This piece is the base of a robot leg's steering head, 40 a year, with a mirrored twin for the other legs. From the column's axis, with x away from the robot and y toward its nearer end, it takes from below a bearing housing (66 mm pilot, four M6 on an 82 mm circle at 45 degrees), a levelling cylinder's bracket at x 68 pulling 2.3 kN, a 30 mm reaction bar at y -68 and a cable clamp's M6 screw at (-78, 46). A gearbox sits on top with M8 screws at (±24, ±48). Cables drop past between x -60 and 10, beyond y 62, and a sheet cover with its inside 90.5 mm from the axis is screwed on at three sides. Steering puts up to 356 Nm of twist into the bar's root.

Everything meets at one level, so a flat plate can carry it all: 10 mm S355, laser cut, then bored, tapped and countersunk.

The reaction bar decides the thickness. Its 356 Nm twists the strip between bar and housing, which is about 129 mm wide after the gearbox holes: 3 · 356,000 / (129 · 10²) = 83 MPa. The cylinder's pull, close beside the housing, adds little.

The gearbox lies flat on the plate, so the housing's M6 screws are countersunk. The 66 mm hole centres the housing, whose pilot has only 0.03 mm of play in it; the reaction bar has 0.04 mm in its 30 mm hole. A laser can't hold that in 10 mm plate, so both holes are cut 1 mm small and bored to H7.

Three edges stand 90.5 mm from the axis and back the cover. Four M5 threads are tapped into these edges, 42 mm off centre, and 10 mm of plate is just enough to hold them. The two outer corners follow the cover's bend with a 24 mm radius.

A notch from x -62 to 10, beyond y 60, lets the cables through. The corner at negative x and y is cut away.

The part in FreeCAD (millimetres):

```python
"""Head plate right."""

import FreeCAD as App
import Part
from FreeCAD import Vector
from math import cos, radians, sin, tan

X, Y, Z = Vector(1, 0, 0), Vector(0, 1, 0), Vector(0, 0, 1)
SIDES = (-1, 1)
PITCH = {3: 0.5, 4: 0.7, 5: 0.8, 6: 1, 8: 1.25, 10: 1.5, 12: 1.75, 16: 2, 20: 2.5}
TAP_DRILL = {3: 2.5, 4: 3.3, 5: 4.2, 6: 5, 8: 6.8, 10: 8.5, 12: 10.2, 16: 14, 20: 17.5}
CLEAR = {3: 3.4, 4: 4.5, 5: 5.5, 6: 6.6, 8: 9, 10: 11, 12: 13.5}


def circle_of(count, across, first=0):
    return [(across / 2 * cos(radians(first + 360 * k / count)), across / 2 * sin(radians(first + 360 * k / count))) for k in range(count)]


HEAD_T = 10
HEAD_HALF = 90.5
HOUSING_PILOT = 66
HOUSING_BOLTS = circle_of(4, 82, 45)
GEAR_BOLTS = [(x, y) for x in (-24, 24) for y in (-48, 48)]
ROD_V = -68
ROD_D = 30
COVER_R = 23
COVER_SCREW = 42
TRUNK = (-78, 70)
SADDLE_SCREW = 24


def outline(corners, r):
    """A polygon with rounded corners; a third number gives a corner a radius of its own."""
    points = [Vector(c[0], c[1], 0) for c in corners]
    arcs = []
    for k, (c, here) in enumerate(zip(corners, points)):
        radius = c[2] if len(c) > 2 else r
        before = (points[k - 1] - here).normalize()
        after = (points[(k + 1) % len(points)] - here).normalize()
        half = before.getAngle(after) / 2
        setback = radius / tan(half)
        middle = (before + after).normalize() * (radius / sin(half) - radius)
        arcs.append((here + before * setback, here + middle, here + after * setback))
    edges = []
    for k, arc in enumerate(arcs):
        edges.append(Part.LineSegment(arcs[k - 1][2], arc[0]).toShape())
        edges.append(Part.Arc(*arc).toShape())
    return Part.Face(Part.Wire(edges))


def plate(face, t):
    return face.translated(Vector(0, 0, -t / 2)).extrude(Vector(0, 0, t))


def holes(d, spots=((0, 0),)):
    return [Part.makeCylinder(d / 2, HEAD_T + 2, Vector(x, y, -HEAD_T / 2 - 1)) for x, y in spots]


def tapped(d, depth, places):
    """Blind threads, drilled three pitches deeper."""
    core, floor = TAP_DRILL[d], depth + 3 * PITCH[d]
    tools = []
    for point, out in places:
        inward = out * -1
        thread = Part.makeCylinder(d / 2, depth, point, inward)
        drill = Part.makeCylinder(core / 2, floor - depth, point + inward * depth, inward)
        tip = Part.makeCone(core / 2, 0, 0.3 * core, point + inward * floor, inward)
        tools.append(thread.fuse(drill).fuse(tip))
    return tools


def cover_screws():
    return [(Vector(COVER_SCREW, s * HEAD_HALF, 0), Y * s) for s in SIDES] + [(Vector(HEAD_HALF, s * COVER_SCREW, 0), X) for s in SIDES]


h = HEAD_HALF
p = plate(outline([(h, -h, COVER_R + 1), (h, h, COVER_R + 1), (10, h), (10, 60), (-62, 60), (-62, 86), (-h, 86), (-h, 30), (-55, 10), (-55, -55), (-15, -h)], 6), HEAD_T)

cuts = holes(HOUSING_PILOT)
cuts += holes(ROD_D, [(0, ROD_V)])
cuts += holes(8, GEAR_BOLTS)
cuts += holes(6, [(TRUNK[0], TRUNK[1] - SADDLE_SCREW)])
cuts += holes(CLEAR[6], HOUSING_BOLTS)
# 90 degree countersinks
cuts += [Part.makeCone(13.44 / 2, 0, 13.44 / 2, Vector(x, y, HEAD_T / 2), Z * -1) for x, y in HOUSING_BOLTS]
cuts += tapped(5, 12, cover_screws())
for tool in cuts:
    p = p.cut(tool)

result = p.removeSplitter()
Part.show(result)
```
